A robot's flat rear cover is 3 mm ASA, 487 mm wide, and people push charging plugs into it with about 50 N. Three level stiffeners, of which this is one, are to go on its inner face. They fit between the side walls of an edge frame, 481 mm apart. Two upright stiffeners, 3 mm thick, cross them 148 mm either side of the middle; each upright is notched 12 mm deep from the cover's side. An air duct passes 29 mm from the cover's inner face. The black cover gets hot in the sun. Sixty pieces a year.

The rib is the cover's own 3 mm ASA, glued on edge. The same plastic grows with the cover in the sun, so the long glue line isn't sheared. A laser cuts it from flat sheet with no tool to pay for.

It is 25 mm deep, which leaves 4 mm to the air duct, and 481 mm long to meet both side walls. Together with a 100 mm strip of the cover it forms a tee of about 15,900 mm⁴. Midway between the uprights, 50 N then bends it by roughly 0.9 mm.

Two slots, 3.2 mm wide and 13 mm deep, are cut from the free edge. The ribs go on the cover first; the uprights then drop into these slots, and their 12 mm notches take the remaining 12 mm of rib. Both pieces thus reach the cover, and the edge glued to it stays unbroken.

CAD program (FreeCAD, mm):

```python
"""Tail rib.

x = 0 is the cover's middle, and z = 0 the middle of the rib's thickness. The cover's inner face lies at y = 797, and the rib's free edge at y = 772.
"""

import FreeCAD as App
import Part
from FreeCAD import Vector

SIDES = (1, -1)
BAND = 245
LENGTH = 800
WALL = 3
GAP = 1.5
TAIL_RIB = 25
UPRIGHT_X = 148
HALVING = 12
TAIL_X = BAND - GAP
TAIL_INSIDE = LENGTH - WALL
HALVING_W = WALL + 0.2

rib = Part.makeBox(
    2 * (TAIL_X - WALL), TAIL_RIB, WALL,
    Vector(-(TAIL_X - WALL), TAIL_INSIDE - TAIL_RIB, -WALL / 2),
)
for s in SIDES:
    slot = Part.makeBox(
        HALVING_W, 2 * (TAIL_RIB - HALVING), 2 * WALL,
        Vector(s * UPRIGHT_X - HALVING_W / 2, TAIL_INSIDE - TAIL_RIB - (TAIL_RIB - HALVING), -WALL),
    )
    rib = rib.cut(slot)

result = rib
Part.show(result)
```
